Each of the four shelves in a cell culture incubator carries 7 kg of dishes, flasks and plates, spread evenly, lets warm moist air rise through it, and must not tip when drawn out halfway; 12,000 are needed a year. The side walls are 624 mm apart and have rests that stand out 10 mm and slope 15° down to the middle, running from 43 to 413 mm in front of the air duct that stops the shelf at the rear; stoppers lie 15 mm above the rests, and the glass door is 492 mm from the duct. Shelves work at 37 °C and 95 % humidity, are wiped with ethanol and are taken out without tools for steam at 121 °C.

Punched and folded 1 mm sheet gives a flat shelf with stiff edges and no welds to clean. It is 304, polished and passivated, for the damp, steam and ethanol.

At 620 mm wide it has 2 mm a side between the walls and sits about 8 mm over each rest. The depth is 450 mm.

Front and rear rims, 12 mm high, carry the span. With the tray's own 2.1 kg the load is 90 N: 90 × 620 / 8 = 6,975 N mm over two rims of 24 mm³ gives 145 N/mm², about 70% of the yield of 210 N/mm². The front rim turns down, so vessels slide out over a flat edge; the rear one turns up and keeps them off the duct.

The side rims turn up 12 mm and pass under the stoppers. Drawn halfway, the load's centre lies 36 mm ahead of the rests, and the rims press up with about 18 N (90 × 36 / 180).

Air rises through 504 staggered holes of 9 mm, small enough for dishes to stand and slide over.

CAD program (CadQuery, mm):

```python
"""Tray, drawn about the middle of its sheet's underside. The front is towards -Y, and the duct's face is at y = 225."""

import cadquery as cq

T = 1
TRAY, TRAY_HOLE, TRAY_PITCH, TRAY_GRID = (620, 450, 12), 9, (24, 20), (24, 21)


def tray_holes():
    (px, py), (nx, ny) = TRAY_PITCH, TRAY_GRID
    return [((i - (nx - 0.5) / 2 + j % 2 / 2) * px, (j - (ny - 1) / 2) * py) for j in range(ny) for i in range(nx)]


w, d, h = TRAY
x, y, rim, lip = w / 2, d / 2, d / 2 - 2 * T, w / 2 - 12

# Sheet with one long edge folded down and the other folded up
long_folds = (
    cq.Workplane("YZ", origin=(-lip, 0, 0))
    .moveTo(-y, T - h)
    .lineTo(-y, -T)
    .tangentArcPoint((2 * T, 2 * T))
    .lineTo(y - 2 * T, T)
    .tangentArcPoint((T, T))
    .lineTo(y - T, h)
    .lineTo(y, h)
    .lineTo(y, 2 * T)
    .tangentArcPoint((-2 * T, -2 * T))
    .lineTo(-y + 2 * T, 0)
    .tangentArcPoint((-T, -T))
    .lineTo(-y + T, T - h)
    .close()
    .extrude(2 * lip)
    .edges("|Y and (>Z or <Z)")
    .chamfer(7)
)

# Sheet with both short edges folded up
short_folds = (
    cq.Workplane("XZ", origin=(0, rim, 0))
    .moveTo(-x, h)
    .lineTo(-x, 2 * T)
    .tangentArcPoint((2 * T, -2 * T))
    .lineTo(x - 2 * T, 0)
    .tangentArcPoint((2 * T, 2 * T))
    .lineTo(x, h)
    .lineTo(x - T, h)
    .lineTo(x - T, 2 * T)
    .tangentArcPoint((-T, -T))
    .lineTo(-x + 2 * T, T)
    .tangentArcPoint((-T, T))
    .lineTo(-x + T, h)
    .close()
    .extrude(2 * rim)
    .edges("|X and >Z")
    .chamfer(7)
)

holes = (
    cq.Workplane("XY", origin=(0, 0, -T))
    .pushPoints(tray_holes())
    .circle(TRAY_HOLE / 2)
    .extrude(3 * T)
)

result = long_folds.union(short_folds).cut(holes)
```
